A robot joint needs a lining through its hollow motor shaft, to keep the cables off the spinning parts. It turns with the joint's slow output, while the shaft, with a 30 mm bore, runs round it at 3,200 rpm.

Measured from the front end: the output flange holds it in a 25.06 mm bore, 28 mm long. A shaft seal for 25 mm runs on it at 62 to 66 and keeps gear grease in. A ball bearing with a 25 mm bore steadies it at 195 to 199. An encoder ring with a 25 mm bore is clamped on it by set screws at 206.5 to 210.5, and a lip in that ring lies at 213.3. Seal and bearing are already in the shaft when it is pushed through from the front. A 9 mm cable and a 4 mm air tube pass inside, and wind round each other. 400 a year.

Seal, bearing and encoder ring all want 25 mm, so the outside is one plain diameter, ground to g6, and slides through all three.

The seal's lip rubs at 3,200 rpm, which is π x 0.025 x 53 = 4.2 m/s. On soft steel it would wear a groove, so the tube is 42CrMo4, hardened to 50 HRC. It starts as drawn tube, is turned to length, hardened, then ground.

The wall is 1.5 mm. That leaves a 22 mm bore, where cable and air tube take up 13 mm side by side and have room to wind.

The length is 212.5 mm: past the encoder ring's clamp, and 0.8 mm short of its lip, so the ring can be set along the tube. The last 2.5 mm taper at 25° to about 22.7 mm. This tip opens the seal's lip without cutting it and then finds the bearing. The front end is bonded over its full 28 mm.

CAD program (FreeCAD, mm):

```python
"""Large wire tube. Hardened to 50 HRC and ground g6. Its tip opens the seal's lip, and then finds the bearing in the motor shaft."""

import math
import FreeCAD as App
import Part
from FreeCAD import Vector

TUBE_PLAY = 0.007  # off the radius of a wire tube, g6
LEAD = 0.5  # lead-in chamfer


class Motor:
    """Radial sizes of a motor and all behind it. Sizes named _r are radii."""

    def __init__(self, tube_bearing, tube_tip, tube_wall, plate, brake):
        self.tube_bearing = tube_bearing  # number, bore, outside, width of the one between shaft and wire tube; the lip seal has its bore and outside
        self.tube_tip = tube_tip  # length of the wire tube's lead-in
        self.tube_wall = tube_wall
        self.plate = plate
        self.brake = brake

    @property
    def tube_r(self):
        return self.tube_bearing[1] / 2


ARM_MOTOR = Motor(tube_bearing=(6705, 25, 32, 4), tube_tip=2.5, tube_wall=1.5, plate=9, brake=20)


class Size:
    """One size of joint. Its axis is z, from the housing's output face toward the cap; the side boss points along x."""

    def __init__(self, motor, bearing, cup, web, stator):
        self.motor = motor
        self.bearing = bearing  # bore, outside, width
        self.cup = cup
        self.web = web
        self.stator = stator

    @property
    def bearing_end(self):
        return RUN_GAP + self.bearing[2]

    @property
    def spline_end(self):
        return self.bearing_end + self.cup

    @property
    def web_end(self):
        return self.spline_end + self.web

    @property
    def carrier_end(self):
        return self.web_end + STATOR_STEP + self.stator + SPIGOT + 1


RUN_GAP = 1
SPIGOT = 3
STATOR_STEP = 2
READER = 1.6
RING = 4
READING_GAP = 0.9
TUBE_TIP_ANGLE = 25
LARGE = Size(ARM_MOTOR, bearing=(86, 170, 24), cup=64, web=16, stator=58)


def spin(profile):
    """Revolves a profile of (radius, z) corners about the z axis."""
    corners = [Vector(r, 0, z) for r, z in profile]
    section = Part.Face(Part.makePolygon(corners + corners[:1]))
    return section.revolve(Vector(0, 0, 0), Vector(0, 0, 1), 360)


def encoder_levels(m):
    """Motor ring, reader and output ring, from the end of the motor carrier."""
    back = m.plate + m.brake
    return back + 1, back + RING + 2, back + RING + 2 + READER + READING_GAP


def tube_past_ring(m):
    """How far the wire tube goes on from the output ring's reading face."""
    return RING - LEAD + m.tube_tip


def wire_tube_length(s):
    return s.carrier_end + encoder_levels(s.motor)[2] + tube_past_ring(s.motor)


def wire_tube_profile(s):
    m, end = s.motor, wire_tube_length(s)
    inner, outer = m.tube_r - m.tube_wall, m.tube_r - TUBE_PLAY
    return [(inner, 0), (outer, 0), (outer, end - m.tube_tip), (outer - m.tube_tip * math.tan(math.radians(TUBE_TIP_ANGLE)), end), (inner, end)]


s = LARGE
profile = wire_tube_profile(s)

result = spin(profile)
Part.show(result)
```
